Between a robot's roll joint and its wrist fork we need a 160 mm long link. Datum: its rear face and axis, z forward, y up.

- Rear: a Ø136 ring with a Ø100 spigot 3 mm high, four M6 threads on Ø121 (at 0°, 90° and so on) and a Ø5 pin at 45° on radius 59.
- Front, z 160: the fork has a Ø98 bore 7 mm deep, four M8 threads at the corners of a rectangle 104 wide and 122 high, and a Ø6 pin at x 24, y −60. The joint face may be 145 mm square.
- Inside: four leads lie in a loose coil of 75 mm diameter. A rubber disc, 93.8 × 5 mm, grips them at the front end.

The M6 screws must go in from the front, before the fork is on. Bending reaches about 250 N m at the rear and twist 98 N m. Weight counts. 300 a year.

A round tube suits bending, twist and a coil of cables alike. It is Ø106 outside and Ø90 inside. At the rear, 250 N m gives 250,000 / 56,200 = 4.45 MPa, so the 8 mm wall is set by casting and not by strength. A356 keeps it light. It is sand-cast on a round core and heat treated to T6, and both flanges are milled.

The rear flange is round and 12 mm thick. The front one is nearly square and about 18 mm thick, because its M8 screws stand at the corners of a rectangle. In a sharp corner between its back and the tube the casting could tear as it cools, so a 3 mm fillet joins them; the screws still pass. Four 11 mm holes through the front flange line up with the rear M6 screws, so that screws and driver pass straight along the outside of the tube.

A spigot 4 mm high centres the fork. The rubber disc is pressed into a 93 mm recess at that end, 0.8 mm smaller than the disc, so it squeezes the leads.

The part in CadQuery (millimetres):

```python
"""Forearm tube."""

import math
import cadquery as cq

FOREARM = 590  # along z, from the elbow joint's axis to the wrist centre
STOCK = 3  # on cast faces that are machined
FIT = 0.04  # comes off the diameter of every spigot
LEAD = 0.6  # lead-in chamfer of seats and spigots
CLEAR = {2: 2.4, 3: 3.4, 4: 4.5, 5: 5.5, 6: 6.6, 8: 9, 10: 11, 16: 18}
DRILL_POINT = 140


def polar(radius, angle):
    return radius * math.cos(math.radians(angle)), radius * math.sin(math.radians(angle))


def ring(pcd, count, start=0.0):
    return [polar(pcd / 2, start + 360 * k / count) for k in range(count)]


def corners(width, height, x=0.0, y=0.0):
    return [(x + i * width / 2, y + j * height / 2) for i, j in ((-1, -1), (1, -1), (1, 1), (-1, 1))]


def spin(profile):
    """The solid turned about z, from (radius, z) corners."""
    return cq.Workplane("XZ").polyline(profile).close().revolve(360, (0, 0), (0, 1))


def ream(d, depth):
    """A reamed pin hole that goes down from the origin, with the drill that goes first."""
    core = d - 0.2
    drilled = depth + 1
    tip = core / 2 / math.tan(math.radians(DRILL_POINT / 2))
    return spin([
        (0, 0), (d / 2, 0), (d / 2, -depth), (core / 2, -depth),
        (core / 2, -drilled), (0, -drilled - tip),
    ])


J4_SEAT_X = 117
J4_OUTPUT_X = J4_SEAT_X + 26
J4_RING_D, J4_RING_FACE, TUBE_PILOT = 136, 18, 100
J4_RING_TAPS = ring(121, 4)
J4_RING_PIN = polar(59, 45)
FORK_BACK = -269
FORK_HALF_H = 68
TUBE_L = FOREARM + FORK_BACK - J4_OUTPUT_X - J4_RING_FACE
TUBE_D, TUBE_BORE, TUBE_FLANGE, TUBE_SQUARE, FORK_PILOT = 106, 90, 12, 16, 98
TUBE_DRAFT, TUBE_ROOT = 1.1, 5.5  # the flanges' draft, and the cast root in which the cut behind the round one runs out
TUBE_FILLET = 3  # between the tube and the cast back of the front flange
TUBE_BOLTS, FORK_DOWEL = corners(104, 122), (24, -60)  # with the roll joint turned, a straight driver passes beside the joint's housing to each screw
LEAD_CLAMP_T = 5

# The tube with its round flange; beyond the fillet it slopes into the front flange's drafted back
r, back = TUBE_D / 2, TUBE_L - TUBE_SQUARE - 3.5
body = (
    spin([
        (0, 0),
        (J4_RING_D / 2, 0),
        (J4_RING_D / 2, TUBE_FLANGE),
        (r + 1.5, TUBE_FLANGE),
        (r + 1.5, TUBE_FLANGE + TUBE_ROOT - 1.5),
        (r, TUBE_FLANGE + TUBE_ROOT),
        (r, back),
        (r + 12, back + 2),
        (r + 12, TUBE_L),
        (0, TUBE_L),
    ])
    .edges(cq.selectors.NearestToPointSelector((0, 0, back)))
    .fillet(TUBE_FILLET)
)

# Square front flange, drafted both ways from x = 0, where the pattern parts
draft = (
    cq.Workplane("YZ", origin=(0, 0, TUBE_L - TUBE_SQUARE / 2 + 2))
    .rect(2 * FORK_HALF_H + 4.6, TUBE_SQUARE + 10)
    .extrude(80, both=True, taper=TUBE_DRAFT)
)
square = (
    cq.Workplane("XY", origin=(0, 0, TUBE_L - 30))
    .rect(2 * FORK_HALF_H, 2 * FORK_HALF_H + 5)
    .extrude(30)
    .edges("|Z")
    .fillet(10)
    .intersect(draft)
)

spigot = (
    cq.Workplane("XY", origin=(0, 0, TUBE_L))
    .circle((FORK_PILOT - FIT) / 2)
    .extrude(4)
    .faces("|Z")
    .edges()
    .chamfer(LEAD)
)

# Rear seat with its lead-in, bore, and the lead clamp's seat
clamp_floor = TUBE_L + 4 - LEAD_CLAMP_T
bore = spin([
    (0, 0),
    (TUBE_PILOT / 2 + LEAD, 0),
    (TUBE_PILOT / 2, LEAD),
    (TUBE_PILOT / 2, 4),
    (TUBE_BORE / 2, 4),
    (TUBE_BORE / 2, clamp_floor),
    (93 / 2, clamp_floor),
    (93 / 2, TUBE_L + 4),
    (0, TUBE_L + 4),
])

ring_holes = cq.Workplane("XY").pushPoints(J4_RING_TAPS).circle(CLEAR[6] / 2).extrude(TUBE_FLANGE)
rear_pin = ream(5, 6).rotate((0, 0, 0), (1, 0, 0), 180).translate((*J4_RING_PIN, 0))

front_holes = (
    cq.Workplane("XY", origin=(0, 0, TUBE_L))
    .pushPoints(TUBE_BOLTS)
    .circle(CLEAR[8] / 2)
    .extrude(-TUBE_SQUARE)
)
front_sinks = (
    cq.Workplane("XY", origin=(0, 0, TUBE_L - TUBE_SQUARE))
    .pushPoints(TUBE_BOLTS)
    .circle(14 / 2)
    .extrude(-(2 + STOCK))
)
front_pin = ream(6, 8).translate((*FORK_DOWEL, TUBE_L))

# the ring's screws and their driver go through these
access = (
    cq.Workplane("XY", origin=(0, 0, TUBE_L))
    .pushPoints(J4_RING_TAPS)
    .circle(11 / 2)
    .extrude(-(TUBE_SQUARE + 4))
)

result = (
    body.union(square)
    .union(spigot)
    .cut(bore)
    .cut(ring_holes)
    .cut(rear_pin)
    .cut(front_holes)
    .cut(front_sinks)
    .cut(front_pin)
    .cut(access)
)
```
